On the right side of a mobile robot, a rocker joins a drive wheel, a front castor and a spring. Sizes are from the drive axle, x forward, z up. A gearbox of 80 mm diameter bolts to the rocker's inboard face, with a 60 mm pilot and four M6 on a 70 mm circle. The wheel's rim begins 15 mm outboard of that face. The rocker swings 5 degrees each way on a sleeve of 28 mm diameter at x 115, z -45. A castor plate's carrier rests on it at z 2, from x 150 forward to about 208.

A coil spring of 31 mm diameter presses down with 75 N at x -76, z 0, 30 mm inboard of the gearbox face. A fixed upright rod of 10 mm runs through the spring and past the rocker. At rest under full load the wheel bears 430 N, 40 mm outboard of the gearbox face, and the castor about 280 N. 100 are needed a year.

Gearbox, sleeve and castor carrier can all meet one upright plate, and only the spring sits off to the side. So I cut the rocker from 7.94 mm S235 by laser and bend its tail inboard as the spring seat, which saves a welded bracket. The plate leaves 7 mm to the wheel's rim.

The wheel's load acts about 36 mm from the plate's middle and twists it with 15.5 N m. Between axle and pivot the plate is about 94 mm deep, which gives some 8 MPa. The thickness is there for stiffness.

The pilot hole is bored to H7, to centre the gearbox. The sleeve's hole has 0.2 mm of play for welding.

The seat is 46 mm wide and clears the gearbox by 13 mm. A notch beside the bend lets the tail fold without dragging the plate along. As the rocker swings, the seat moves about 4 mm fore and aft past the rod, so the rod's hole is a slot of 22 x 13 mm.

The model, in CadQuery:

```python
"""Right arm."""

import cadquery as cq

THICK = 7.94
CLEAR = {3: 3.4, 4: 4.5, 5: 5.5, 6: 6.6, 8: 9}  # clearance holes, ISO 273
WHEEL_D = 200
AXLE_Z = WHEEL_D / 2
PIVOT_X = 115
PIVOT_Z = 55
ARM_Y, ARM_EYE_R, ARM_HEAD_R, ARM_BEND_R, ARM_NOSE_X = 220, 22, 46, 10, 208
SHELF_X = 150
SHELF_Z = 102
SLEEVE_D = 28
STRUT_X, STRUT_Y, SEAT_Z, SEAT_W, SEAT_SLOT, SEAT_SLOT_BACK = -76, 190, 100, 46, (22, 13), 0.7
GEAR_PILOT = 60
GEAR_PCD = 70
GEAR_ANGLES = (45, 135, 225, 315)


def outline(*corners):
    """A sketch through corners (x, y); a third number rounds that corner."""
    points = [c[:2] for c in corners]
    sketch = cq.Sketch().polygon(points + points[:1])
    for x, y, size in (c for c in corners if len(c) > 2):
        sketch = sketch.reset().vertices(cq.selectors.NearestToPointSelector((x, y, 0))).fillet(size)
    return sketch.reset()


def make_right_arm():
    """About the axle; the gearbox bolts to its inner face, y = 0."""
    px, pz, seat, shelf = PIVOT_X, PIVOT_Z - AXLE_Z, SEAT_Z - AXLE_Z, SHELF_Z - AXLE_Z
    rear, front, root = STRUT_X - SEAT_W / 2, STRUT_X + SEAT_W / 2, seat - THICK - ARM_BEND_R - 1
    profile = outline(
        (ARM_NOSE_X, shelf),
        (SHELF_X - 5, shelf, 10),
        (30, ARM_HEAD_R, 60),
        (front + 10, ARM_HEAD_R, 30),
        (front + 10, root - 6, 4),
        (front, root - 6, 4),
        (front, root),
        (rear, root),
        (rear, 8 - ARM_HEAD_R, 6),
        (front, -ARM_HEAD_R, 40),
        (px + 10, pz - ARM_EYE_R - 1, ARM_EYE_R),
        (ARM_NOSE_X, shelf - 8, 3),
    )
    plate = (
        cq.Workplane("XZ")
        .placeSketch(profile)
        .extrude(THICK)
    )
    holes = (
        cq.Workplane("XZ")
        .circle(GEAR_PILOT / 2)  # H7
        .polarArray(GEAR_PCD / 2, GEAR_ANGLES[0], 360, len(GEAR_ANGLES))
        .circle(CLEAR[6] / 2)
        .pushPoints([(px, pz)])
        .circle(SLEEVE_D / 2 + 0.1)
        .extrude(THICK)
    )

    reach = ARM_Y - STRUT_Y + 19
    bend = seat - THICK - ARM_BEND_R
    bracket = (
        cq.Workplane("YZ", origin=(rear, 0, 0))
        .moveTo(-THICK, root)
        .lineTo(-THICK, bend)
        .tangentArcPoint((ARM_BEND_R, seat), relative=False)
        .lineTo(reach, seat)
        .lineTo(reach, seat - THICK)
        .lineTo(ARM_BEND_R, seat - THICK)
        .tangentArcPoint((0, bend), relative=False)
        .lineTo(0, root)
        .close()
        .extrude(SEAT_W)
    )
    slot = (
        cq.Workplane("XY", origin=(STRUT_X - SEAT_SLOT_BACK, ARM_Y - STRUT_Y, seat))
        .slot2D(*SEAT_SLOT)  # the seat swings along the spring rod
        .extrude(-THICK)
    )
    return plate.cut(holes).union(bracket).cut(slot)


result = make_right_arm()
```
